This plate shuts the way from an etch chamber to its turbopump. It presses an O-ring (cord 2.62 mm, mean diameter 106 mm) on a flat steel seat round a 100 mm bore.

Datum: seat centre, z up, x along the opening stroke, plate shut.
- Four links run outside y = ±39.2 mm, on 4 mm pins at x = ±25, z = 10 mm. To open, they first lift the plate 1.8 mm.
- The carriage above reaches from x = -33 to 55 mm and fills |y| < 28 mm from z = 8.2 mm up. The ends of its window (x = 2.7 to 21, |y| < 12 mm) must limit the links' swing.
- A 5.6 mm spring in the carriage pushes the plate toward -x at y = 0, z = 14 mm.
- A bumper with a 4 mm stem, at x = -55, z = 9 mm, meets the wall, whose radius is 57.5 mm.

Squeezing the seal takes an estimated 1,000 N. A vented chamber adds 0.1 MPa from above. Etch gases pass at up to 80 °C. Make 200 a year.

One piece of 6061-T6, milled and with its groove turned, holds seal, pins, spring and bumper in line, and hard anodising protects it from the etch gases. It weighs about 0.18 kg.

The plate is 112 mm across, 1.5 mm clear of the wall, and 5.6 mm thick. Lifted by 1.8 mm, it still clears the carriage by 0.75 mm. Air on a vented chamber bends it by 1.24 × 0.101 × (53 / 5.6)² = 11 MPa.

The O-ring sits in a dovetail groove, so it stays in the plate when the gate opens. The groove is 1.99 mm deep. With the plate 0.05 mm off its seat, the cord is squeezed by 22%.

Two rails, at |y| = 28.3 to 39 mm, stand beside the carriage. Each gives its pins 10.7 mm of grip, for 250 N a pin. A lug 12 mm long stands in the carriage's window as the stop, and a 6 mm pocket in it seats the spring. A small boss at the rear holds the bumper.

The model, in CadQuery:

```python
"""Gate."""

from math import cos, radians
import cadquery as cq

BOTH = (-1, 1)
OVER_CENTRE = 3
GATE_ROOM = 25
GATE_AXIS = 14
GATE_R, GATE_T, GATE_GAP, GATE_RAIL_L, GATE_RAIL_Y, GATE_RAIL_TOP, GATE_LUG_X, GATE_LUG_W, GATE_LUG_TOP = 56, 5.6, 0.05, 60, (28.3, 39), 14.5, (9, 21), 16, 18.5
TOGGLE_L = 10
GATE_PIN_D = 4
GATE_PIN_X = 25
ROLLER_D = 10
BUMPER_D = 4
BUMPER_Z = 9
GATE_SPRING_SEAT = (6, 3)
BUMPER_BOSS = (10, 13.5)
FACE_SEALS = {"Gate seal": (53, 2.62)}
GROOVE_DEPTH = 0.76


def dovetail(name, z, up=1):
    """The section of a groove that keeps its seal when the joint is opened, in a face that looks up or down."""
    r, cord = FACE_SEALS[name]
    mouth, floor, deep = 0.44 * cord, 0.76 * cord, GROOVE_DEPTH * cord
    side = [(mouth, z), (floor, z - up * (deep - 0.4)), (floor - 0.3, z - up * deep)]
    return [(r + s * w, h) for s in BOTH for w, h in side[::-s]]


GATE_AXLE_Z = GATE_ROOM - ROLLER_D / 2
GATE_PIN_Z = GATE_AXLE_Z - TOGGLE_L * cos(radians(OVER_CENTRE))


def make_gate():
    """Two rails take the links, the lug takes the spring, and the boss the bumper."""
    back = GATE_GAP + GATE_T
    top = cq.Workplane("XY", origin=(0, 0, back))
    disc = cq.Workplane("XY", origin=(0, 0, GATE_GAP)).circle(GATE_R).extrude(GATE_T)
    rails = (
        top.rarray(1, sum(GATE_RAIL_Y), 1, 2)
        .rect(GATE_RAIL_L, GATE_RAIL_Y[1] - GATE_RAIL_Y[0])
        .extrude(GATE_RAIL_TOP - back)
    )
    lug = (
        top.center(sum(GATE_LUG_X) / 2, 0)
        .rect(GATE_LUG_X[1] - GATE_LUG_X[0], GATE_LUG_W)
        .extrude(GATE_LUG_TOP - back)
    )
    boss = (
        top.center(1 - GATE_R + BUMPER_BOSS[0] / 2, 0)
        .rect(BUMPER_BOSS[0], BUMPER_BOSS[0])
        .extrude(BUMPER_BOSS[1] - back)
    )

    groove = (
        cq.Workplane("XZ")
        .polyline(dovetail("Gate seal", GATE_GAP, -1))
        .close()
        .revolve(360, (0, 0, 0), (0, 1, 0))
    )
    pins = (
        cq.Workplane("XZ")
        .pushPoints([(s * GATE_PIN_X, GATE_PIN_Z) for s in BOTH])
        .circle(GATE_PIN_D / 2)
        .extrude(GATE_RAIL_Y[1] + 1, both=True)
    )
    spring_seat = (
        cq.Workplane("YZ", origin=(GATE_LUG_X[1], 0, GATE_AXIS))
        .circle(GATE_SPRING_SEAT[0] / 2)
        .extrude(-GATE_SPRING_SEAT[1])
    )
    bumper = (
        cq.Workplane("YZ", origin=(1 - GATE_R, 0, BUMPER_Z))
        .circle(BUMPER_D / 2)
        .extrude(BUMPER_BOSS[0])
    )
    return (
        disc.union(rails).union(lug).union(boss)
        .cut(groove).cut(pins).cut(spring_seat).cut(bumper)
    )


result = make_gate()
```
